- Job: chassis of a palm-sized robot that stands on four motor shafts. 5,000 a year, used indoors.
- Datum: middle of the driver board's underside; x to the rear, z up; floor at z = -20.
- Driver board: 1 mm thick, 27.4 wide, x = -29.2 to 25.8. Holes of 2.2 mm at (±19.2, ±11.6). Its waist is 20.4 wide for |x| < 6.2.
- Header joints: eight under the board at x = -23.5, pitch 2.54, 0.8 deep.
- Cell holder: hangs from the board, 45.2 x 18.2, centred.
- Motors: cans 6 x 14, shaft tips at (±19.5, ±19.5) on the floor, leaning 28 degrees toward the middle along the diagonals. Each can ends 20.6 from its tip; two 0.5 mm leads rise from there to the board's edge.
- Controller: underside at z = 3.5, 24.4 wide there; slides on toward -x.
- Thumb load: up to 47 N down from the controller near x = 4; the rear feet push up with 15 N each.

Four motors have to be held at a compound angle with their tips in one plane, around a holder that takes up the middle. ABS, injection moulded, forms the angled sockets with the plate and takes glue well.

The plate is 2 mm thick, with a window 46.8 x 18.6 round the holder. Each socket is 9.1 mm outside and bored 6.05, which leaves a thin film of glue. It grips 6.3 mm of can. A ledge on the holder's side sets the depth; the rest is open for the leads.

Two humps rise beside the board's waist. Their seats are at 3.5 mm, and lips 1.2 mm high guide the controller. The plate is holed for M2 screws, and a rebate 1 mm deep clears the header's solder.

The side rail beside a hump is the weak section: 15 N × 11.3 mm = 170 N mm on the 3.0 mm³ or so of a plain 2 mm rail gives 57 MPa. That is above ABS's yield, and the foot outside the rail adds twist. The screwed-on board takes a share, but not one to count on. So the rails reach 1 mm below the plate, to 3 mm thick, for |x| < 11.8. On about 7.0 mm³ the same 170 N mm gives 24 MPa. The twist, 15 N × 7.5 mm, adds 10 MPa of shear, which makes about 30 MPa together, under ABS's yield of about 40 MPa. The thumb load still needs a test.

The model, in CadQuery:

```python
"""Frame."""

import math
import cadquery as cq

SIDES = (-1, 1)
CORNERS = [(-1, -1), (-1, 1), (1, -1), (1, 1)]  # front left, front right, rear left, rear right; the nose points to -x
DRAFT = 1
FOOT = 19.5
LEAN = 28
SHAFT_D = 0.81
TIP_CHAMFER = 0.1
CAN_D = 6
CAN_L = 14
CAN_FACE = 6.6
CAN_END = CAN_FACE + CAN_L
FRAME_TOP, FRAME_T = 20, 2
RAIL_T = 3  # the side rails under and beside the humps, where a thumb's load bends the frame most
NOSE, SHOULDER, TAIL = -29.2, -22.6, 25
FRAME_HALF, WAIST_HALF, FRAME_R = 13.7, 14.6, 2.2
WINDOW_FRONT, WINDOW_REAR, WINDOW_HALF, WINDOW_DRAFT = -24, 22.8, 9.3, 0.6
RELIEF_X, RELIEF_D = -23.2, 1.8
SOLDER_ROOM, SOLDER_ROOM_W = 1, 2.2  # the rebate under the header's solder joints
HUMP_FOOT, HUMP_CROWN, HUMP_H, HUMP_INSIDE = 8, 3, 4.7, 10.5
SOCKET_D, SOCKET_MOUTH, SOCKET_EDGE, SOCKET_NOSE = 9.1, 14.3, 0.9, 1.4
SOCKET_BORE, SOCKET_LEAD_IN, LEAD_WAY_D = 6.05, 0.3, 6.4
LEDGE = 1.8  # from a socket's axis to the ledge that stops the can
SCREW_X = 19.2
SCREW_Y = 11.6
SCREW_D = 2
SCREWS = [(sx * SCREW_X, sy * SCREW_Y) for sx, sy in CORNERS]
NECK_X = 6.2
PAD_X = 11.8
PITCH = 2.54
PIN_ROW = [(k - 3.5) * PITCH for k in range(8)]
HEADER_X = -23.5
STICK_W = 24.6
STICK_Z = 23.5


def leg(sx, sy, floor=0):
    """The plane at the tip of one shaft; its z runs up the leg."""
    lean = math.radians(LEAN)
    up = cq.Vector(-sx * math.sin(lean) / math.sqrt(2), -sy * math.sin(lean) / math.sqrt(2), math.cos(lean))
    lift = (SHAFT_D / 2 - TIP_CHAMFER) * math.sin(lean)
    return cq.Plane((sx * FOOT, sy * FOOT, floor + lift), cq.Vector(1, 0, 0) - up * up.x, up)


def turned(sx, sy, points):
    """A profile of (radius, height) points, revolved about one leg."""
    plane = leg(sx, sy, -FRAME_TOP)
    profile = cq.Workplane(cq.Plane(plane.origin, plane.xDir, plane.yDir * -1))
    return profile.polyline(points).close().revolve(360, (0, 0), (0, 1))


def socket_form(sx, sy):
    r, shoulder = SOCKET_D / 2, SOCKET_MOUTH + SOCKET_NOSE
    socket = turned(sx, sy, [(0, SOCKET_MOUTH), (r - SOCKET_EDGE, SOCKET_MOUTH), (r, shoulder), (r, shoulder + CAN_L), (0, shoulder + CAN_L)])
    above = cq.Workplane("XY").box(4 * FOOT, 4 * FOOT, CAN_L, centered=(True, True, False))
    return socket.cut(above)


def lead_way(sx, sy):
    """The opening above a motor's end cap; on the holder's side it leaves a ledge."""
    r = LEAD_WAY_D / 2
    half = math.sqrt(r**2 - LEDGE**2)
    outline = (
        cq.Workplane(leg(sx, sy, -FRAME_TOP))
        .workplane(offset=CAN_END - 0.1)
        .moveTo(-half, -sy * LEDGE)
        .threePointArc((0, sy * r), (half, -sy * LEDGE))
        .close()
    )
    face = cq.Face.makeFromWires(outline.val())
    return cq.Workplane(obj=cq.Solid.extrudeLinear(face, cq.Vector(0, 0, CAN_D)))


def solder_room():
    """A rebate in the plate's top, under the header's solder joints."""
    return (
        cq.Workplane("XY")
        .center(HEADER_X, 0)
        .slot2D(PIN_ROW[-1] - PIN_ROW[0] + SOLDER_ROOM_W, SOLDER_ROOM_W, 90)
        .extrude(-SOLDER_ROOM, taper=DRAFT)
    )


frame = (
    cq.Workplane("XY")
    .moveTo(SHOULDER, FRAME_HALF)
    .threePointArc((NOSE, 0), (SHOULDER, -FRAME_HALF))
    .lineTo(TAIL, -FRAME_HALF)
    .lineTo(TAIL, FRAME_HALF)
    .close()
    .extrude(-FRAME_T)
    .edges("|Z")
    .fillet(FRAME_R)
)

# the waist swells into a hump on each side; the controller lies on its seat, between the lips
seat, lip = STICK_Z - FRAME_TOP, STICK_W / 2 + 0.1
hump = (
    cq.Workplane("YZ", origin=(-PAD_X, 0, 0))
    # the rail below starts inside the window, which trims it
    .polyline([
        (WINDOW_HALF - 1, -RAIL_T), (WAIST_HALF, -RAIL_T), (WAIST_HALF, 0), (WAIST_HALF - 0.7, HUMP_H), (lip + 0.1, HUMP_H), (lip, seat),
        (HUMP_INSIDE + 0.1, seat), (HUMP_INSIDE, 0),
    ])
    .close()
    .extrude(2 * PAD_X)
    .edges(cq.selectors.NearestToPointSelector((0, WAIST_HALF, -RAIL_T)))
    .fillet(1.9)
    .edges(cq.selectors.NearestToPointSelector((0, WAIST_HALF - 0.7, HUMP_H)))
    .fillet(1.6)
)
for sx in SIDES:
    hump = hump.cut(
        cq.Workplane("XZ")
        .polyline([(sx * PAD_X, 0), (sx * HUMP_FOOT, 0), (sx * HUMP_CROWN, HUMP_H), (sx * PAD_X, HUMP_H)])
        .close()
        .extrude(-WAIST_HALF)
    )
flanks = hump.faces().filter(lambda face: abs(face.normalAt().x) > 0.5 and face.normalAt().z > 0.5)
hump = flanks.edges().filter(lambda edge: edge.BoundingBox().ymin > lip + 0.05).fillet(1.2)
for sx in SIDES:
    hump = hump.cut(
        cq.Workplane("XY")
        .polyline([(sx * (NECK_X - 0.8), HUMP_INSIDE - 0.5), (sx * (NECK_X + 3.8), WAIST_HALF + 0.5), (sx * PAD_X, HUMP_INSIDE - 0.5)])
        .close()
        .extrude(HUMP_H)
    )
frame = frame.union(hump).union(hump.mirror("XZ"))

for sx, sy in CORNERS:
    frame = frame.union(socket_form(sx, sy))
for sx, sy in CORNERS:
    r = SOCKET_BORE / 2
    # drilled: a lead-in that takes the bead of glue, the bore, and the cone that stops the can
    bore = turned(sx, sy, [
        (0, SOCKET_MOUTH), (r + SOCKET_LEAD_IN, SOCKET_MOUTH), (r, SOCKET_MOUTH + SOCKET_LEAD_IN), (r, CAN_END),
        (0, CAN_END + r / math.tan(math.radians(59))),
    ])
    frame = frame.cut(bore).cut(lead_way(sx, sy))

spread = 2 * CAN_L * math.tan(math.radians(WINDOW_DRAFT))
window = (
    cq.Workplane("XY", origin=((WINDOW_FRONT + WINDOW_REAR) / 2, 0, 0))
    .rect(WINDOW_REAR - WINDOW_FRONT, 2 * WINDOW_HALF)
    .workplane(offset=-CAN_L)
    .rect(WINDOW_REAR - WINDOW_FRONT + spread, 2 * WINDOW_HALF + spread)
    .loft(ruled=True)
)
frame = frame.cut(window)

# room for the header's outer pins
reliefs = cq.Workplane("XY").pushPoints([(RELIEF_X, side * WINDOW_HALF) for side in SIDES]).circle(RELIEF_D / 2).extrude(-FRAME_T)
frame = frame.cut(reliefs).cut(solder_room())
frame = frame.cut(cq.Workplane("XY").pushPoints(SCREWS).circle(SCREW_D / 2).extrude(-FRAME_T))  # M2

result = frame
```
